This piece joins everything that rides up a stacker's mast. One per truck, 200 a year. Widths are from the middle, heights from the floor with the forks down, depths from its fork-side face.

Behind it stand four fork bars, 35 mm thick, at ±177.5 and ±322.5. Above height 250 they end at the face; below, they reach 19 mm past it. Each fork brings 6.9 kN and 4.4 kN m. On the mast side it holds two roller cheeks at ±223 and two chain lugs at ±70, height 180, each pulled up with 7.5 kN. The mast starts 22 deep.

Buffer pads under its lower edge, at height 90, need M5 at ±227 and ±273. A junction box needs M4 at -183 and -97, height 425, with three 4 mm leads passing at -130. A pallet sensor needs M4 at ±28, height 115.

The fork bars decide the shape. Two slots and two notches at the outer corners, all up to 254, let the bars pass where they are deepest and be welded on both sides of the plate.

The plate is S355, 15 mm thick, which leaves 7 mm to the mast and is enough for M5 threads in the lower edge. It is 680 x 380 mm, so it spans all four bars and the junction box.

Between chains and forks it bends in its own plane by 7.5 kN x 180 mm = 1.35 kN m. That gives under 30 MPa even if the strips above and below an opening worked singly. So a 250 x 170 mm window takes out 5 kg. Half a fork's moment also twists the plate between bar and cheek: 3 x 2.2 kN m / (380 x 15²) mm3 = 77 MPa. A 30 mm hole passes the leads. It is laser-cut, then drilled and tapped in a jig.

CAD program (CadQuery, mm):

```python
"""Carriage plate. The forks' stiffeners run on through its slots."""

import math
import cadquery as cq

SIDES = (-1, 1)  # near, far
TRACK = 250
LEG_Z = 20
LEG_H = 60
LEG_TOP = LEG_Z + LEG_H
PAD, PAD_HOLE = (20, 70, 10), 23
FORK_TOP = 90
FORK_W = 180
STIFFENER_T = 35
STIFFENER_STEP = 250
STIFFENER_PLAY = 0.6
STIFFENER_Y = [s * TRACK + k * (FORK_W - STIFFENER_T) / 2 for s in SIDES for k in SIDES]
CARRIAGE_T, CARRIAGE_Z, CARRIAGE_WINDOW = 15, (LEG_TOP + PAD[2], 470), (250, 170)
EAR = 14
PITCH = {3: 0.5, 4: 0.7, 5: 0.8, 6: 1, 8: 1.25, 10: 1.5, 12: 1.75, 16: 2}
CORE = {3: 2.5, 4: 3.3, 5: 4.2, 6: 5, 8: 6.8, 10: 8.5, 12: 10.2, 16: 14}


def tan(degrees):
    return math.tan(math.radians(degrees))


def tapped(d, depth, point):
    """A blind thread up from a point on the lower edge, drilled three pitches deeper."""
    r, drilled = CORE[d] / 2, depth + math.ceil(3 * PITCH[d])
    return (
        cq.Workplane("XY", origin=point)
        .polyline([(0, 0), (d / 2, 0), (d / 2, depth), (r, depth), (r, drilled), (0, drilled + r * tan(31))])
        .close()
        .revolve(360, (0, 0), (0, 1))
    )


PAD_SCREWS = [s * TRACK + k * PAD_HOLE for s in SIDES for k in SIDES]

UNITS = {
    "Junction box": ((-140, 425), (64, 70, 44)),
    "Pallet sensor": ((0, FORK_TOP + 25), (50, 40, 24)),
}


def fixings(name):
    """A unit's screw holes on the plate."""
    (y, z), (_, h, _) = UNITS[name]
    return [(y + s * (h / 2 + EAR / 2 + 1), z) for s in SIDES]


CARRIAGE_LEAD = (-130, UNITS["Junction box"][0][1])
CARRIAGE_MIDDLE = sum(CARRIAGE_Z) / 2

window = (
    cq.Workplane("XY", origin=(0, CARRIAGE_MIDDLE + 18, 0))
    .rect(*CARRIAGE_WINDOW)
    .extrude(CARRIAGE_T)
    .edges("|Z")
    .fillet(30)
)
slots = (
    cq.Workplane("XY")
    .pushPoints([(y, STIFFENER_STEP + 4 - STIFFENER_STEP / 2) for y in STIFFENER_Y])
    .rect(STIFFENER_T + STIFFENER_PLAY, STIFFENER_STEP)
    .extrude(CARRIAGE_T)
)
lead_hole = cq.Workplane("XY").moveTo(*CARRIAGE_LEAD).circle(30 / 2).extrude(CARRIAGE_T)
screw_holes = (
    cq.Workplane("XY")
    .pushPoints(fixings("Junction box") + fixings("Pallet sensor"))
    .circle(4 / 2)
    .extrude(CARRIAGE_T)
)

part = (
    cq.Workplane("XY", origin=(0, CARRIAGE_MIDDLE, 0))
    .rect(2 * TRACK + FORK_W, CARRIAGE_Z[1] - CARRIAGE_Z[0])
    .extrude(CARRIAGE_T)
    .edges("|Z")
    .fillet(10)
    .cut(window)
    .cut(slots)
    .cut(lead_hole)
    .cut(screw_holes)
)
for y in PAD_SCREWS:
    part = part.cut(tapped(5, 14, (y, CARRIAGE_Z[0], CARRIAGE_T / 2)))

result = part
```
